- Earthed, touchable skin of a 35 kV T-connector. Insulating rubber is injected inside it later and must bond to it.
- Datum: crossing of the bolt axis (x, forward) and leg axis (z, up).
- Live parts inside, needing 15 mm of insulation: 58 mm across round the bolt axis, x = −25 to 25; 66 mm across down the leg from z = −26, swelling to 72 mm at z = −128 to −136.
- Front: a mating collar seals on a 76.2 mm shoulder that ends at x = 97.5.
- Rear: grips a plug flange 76.2 mm across (x = −108.5 to −119.5) and a cap 78.2 mm across, up to x = −128.
- Leg ends at z = −270 round insulation 84 mm across.
- An M4 earthing screw fits low on the leg, from either side.
- At most 120 mm wide, square to both axes; 5,000 ohms at most to earth; damp box.
- 10,000 a year.

The skin has to conduct, bond to rubber and grip the parts at its rear, so it is carbon-filled EPDM, injected round cores. A 2.5 mm wall, thinning to 1.8 mm on the slope from the head to the front shoulder, lets it stretch off them; the worst step, from a 71.2 mm mouth to a 90 mm head, is 26%.

The outside follows the live parts. The leg is 66 + 30 + 5 = 101 mm across and swells to 108 mm over the 72 mm bead. The head is 95 mm. The cuff is 89 mm, which leaves 84 mm inside.

The rear collar's bore is 75 mm, so it squeezes the flange by 1.2 mm and the cap by 3.2 mm.

Two ears 10 mm thick stand on the cuff, one on each side, and lie on the parting plane. Their 3.5 mm holes stretch round the M4 screw. A knob on top, also on the parting plane, has a 9 mm port through which the insulation is injected.

The model, in build123d:

```python
"""Outer screen."""

from functools import cache
from build123d import *

SHOULDER_D = 76.2
WALL = 2.5
HEAD_D, COLLAR_D = 95, 80
REAR_X, SHOULDER_X, SHOULDER_L = -128, 99, 1.5
REAR_STEP_X, FRONT_STEP_X = (-94, -80), (65, 75)
HEAD_STEP_R, SHOULDER_BLEND_R, CROTCH_R = 14, 10, 14
LEG_L, LEG_D, BULGE_D, CUFF_D = 272, 101, 108, 89
LEG_TOP_D, LEG_TAPER_Z, LEG_TAPER_R = 94.5, -30, 200  # the leg narrows into the flanks of the head
BULGE_TOP_Z, BULGE_BOTTOM_Z = (-100, -110), (-183, -207)
BULGE_R, CUFF_R = 12, 40
RIM_H = 2
NECK_D, NECK_H, NECK_R, KNOB_D, KNOB_H, KNOB_R = 15, 4, 2, 24, 5.5, 2.5
PORT_D = 9
EAR_T, EAR_Z, EAR_TIP, EAR_R = 10, (-198, -234), (69, -222), 7
EAR_EDGE_R, EAR_HOLE, EAR_HOLE_D = 1, (54, -221), 3.5  # the hole stretches round the screw
SEAM_W, SEAM_H = 0.5, 0.2  # mould seam
KNOB_Z = HEAD_D / 2 + NECK_H + KNOB_H
ON_BASE = (Align.CENTER, Align.CENTER, Align.MIN)


def outline(*corners):
    """A sketch in the xz plane through corners (x, z), or (x, z, radius) where they are rounded."""
    with BuildSketch(Plane.XZ) as sketch:
        Polygon(*[corner[:2] for corner in corners], align=None)
        for x, z, radius in (corner for corner in corners if len(corner) == 3):
            fillet(sketch.vertices().sort_by_distance((x, z))[0], radius)
    return sketch.sketch.face()


@cache
def tee(inset):
    """The solid T of head and leg, inset from the outer face of the screen."""
    collar, head, shoulder, leg, bulge, cuff = (d / 2 - inset for d in (COLLAR_D, HEAD_D, SHOULDER_D, LEG_D, BULGE_D, CUFF_D))
    front, bottom = SHOULDER_X - SHOULDER_L, RIM_H - LEG_L
    with BuildPart() as body:
        revolve(outline((REAR_X, 0), (REAR_X, collar),
                        (REAR_STEP_X[0], collar, HEAD_STEP_R + inset), (REAR_STEP_X[1], head, HEAD_STEP_R - inset),
                        (FRONT_STEP_X[0], head, HEAD_STEP_R - inset), (FRONT_STEP_X[1], shoulder, SHOULDER_BLEND_R + inset),
                        (front, shoulder), (front, 0)), Axis.X)
        revolve(outline((0, 0), (LEG_TOP_D / 2 - inset, 0), (leg, LEG_TAPER_Z, LEG_TAPER_R),
                        (leg, BULGE_TOP_Z[0], BULGE_R + inset), (bulge, BULGE_TOP_Z[1], BULGE_R - inset),
                        (bulge, BULGE_BOTTOM_Z[0], BULGE_R - inset), (cuff, BULGE_BOTTOM_Z[1], CUFF_R + inset),
                        (cuff, bottom), (0, bottom)), Axis.Z)
        fillet(body.edges().filter_by(GeomType.BSPLINE), CROTCH_R + inset)
    return body.part


def earthing_ear():
    root = CUFF_D / 2 - WALL / 2
    with BuildPart() as ear:
        extrude(outline((root, EAR_Z[0]), (*EAR_TIP, EAR_R), (root, EAR_Z[1])), EAR_T / 2, both=True)
        rims = ear.edges().filter_by(Axis.Y, reverse=True).filter_by_position(Axis.X, CUFF_D / 2, EAR_TIP[0])
        fillet(rims, EAR_EDGE_R)
    return ear.part


@cache
def screen_form():
    """The outer screen before it is cored."""
    with BuildPart() as form:
        add(tee(0))
        seam = section(tee(-SEAM_H), Plane.XZ, mode=Mode.PRIVATE)
        extrude(seam, SEAM_W / 2, both=True)
        neck, root, under = NECK_D / 2, (HEAD_D - WALL) / 2, KNOB_Z - KNOB_H
        revolve(outline((0, root), (neck + NECK_R, root), (neck, root + NECK_R, NECK_R), (neck, under, 1),
                        (KNOB_D / 2, under, KNOB_R), (KNOB_D / 2, KNOB_Z, KNOB_R), (0, KNOB_Z)), Axis.Z)
        with PolarLocations(0, 2):
            add(earthing_ear())
        with BuildSketch(Plane.XZ), Locations(EAR_HOLE, (-EAR_HOLE[0], EAR_HOLE[1])):
            Circle(EAR_HOLE_D / 2)
        extrude(amount=EAR_T, both=True, mode=Mode.SUBTRACT)
    return form.part


with BuildPart() as screen:
    add(screen_form())
    add(tee(WALL), mode=Mode.SUBTRACT)
    Cylinder(PORT_D / 2, KNOB_Z, align=ON_BASE, mode=Mode.SUBTRACT)  # the insulation is injected here

result = screen.part
```
